The thumb's sensor unit is fitted and removed by hand, and needs something to slide onto. Its foot has a groove with 45° flanks, 15.8 mm at the mouth, 18.4 inside, 2.2 deep, 19 mm long and closed at one end, 8 mm from the seat's middle. A sprung strip crosses the roof of the groove, its catching edge 7.7 mm from that middle, toward the open end. It should let go at about 15 N.

Your part is glued to a flat on a printed PLA plate 4.4 mm thick. You may open the plate within a 14 mm circle at the seat's centre, but nothing may stand out behind it. The unit must not turn on its seat, and it takes downward knocks of 20 N, which push the groove's closed end against your part. We need 100 a year.

I draw the slide as a dovetail pad with a tenon behind it. The pad is 18 mm wide, 15.2 at the neck, 2 high and 16 long, so it runs in the groove with 0.2 mm of play.

A ridge across the top, 4 wide and 0.7 high, sits 6.5 mm from the middle. The unit first lifts 0.3 mm, until the 45° flanks meet. With the 0.2 mm over the pad, that leaves the sprung strip about 0.2 mm to rise over the ridge. Both sides of the ridge slope, so the unit comes off by hand as well as going on.

The tenon is 8 mm square and 4.4 deep, flush with the plate's back. Being square, it keeps the unit from turning even before the glue is counted.

It is PLA, printed standing on its end, so each layer holds the whole dovetail outline. The tenon is turned 45° for that reason: its sides then rise at 45° and need no supports.

The part in build123d (millimetres):

```python
"""Thumb slide."""

from build123d import *

PLAY = 0.2  # a side, on printed slides
SLIDE_W, SLIDE_L, SLIDE_H, UNDERCUT = 18, 16, 2, 1.4  # the dovetail pad that the unit's groove runs on
DETENT_H, DETENT_W, DETENT_L, DETENT_AT = 0.7, 4, 2.6, 6.5
PLATE_T = 4.4  # the plate's thickness, which the tenon fills
TENON_W = 8


def dovetail(play=0):
    """The outline of a slide, standing on y = 0."""
    wide, neck = SLIDE_W / 2 + play, SLIDE_W / 2 - UNDERCUT + play * 1.5
    side = [(neck, 0), (wide, wide - neck), (wide, SLIDE_H + play)]
    return side + [(-x, y) for x, y in reversed(side)]


def make_slide():
    """A dovetail pad with its detent. The origin is the seat's middle, on the plate's face; the groove's open end is toward -Y."""
    with BuildPart() as slide:
        with BuildSketch(Plane.XZ):
            Polygon(*dovetail(), align=None)
        extrude(amount=SLIDE_L / 2, both=True)
        with BuildSketch(Plane.YZ):
            with Locations((-DETENT_AT, SLIDE_H)):
                Polygon((-DETENT_L / 2, 0), (DETENT_L / 2, 0), (PLAY, DETENT_H), (-PLAY, DETENT_H), align=None)
        extrude(amount=DETENT_W / 2, both=True)
    return slide.part


# A piece of its own, glued into the plate so that neither needs supports
with BuildPart() as slide:
    add(make_slide())
    with BuildSketch():
        Rectangle(TENON_W, TENON_W, rotation=45)
    extrude(amount=-PLATE_T)

result = slide.part
```
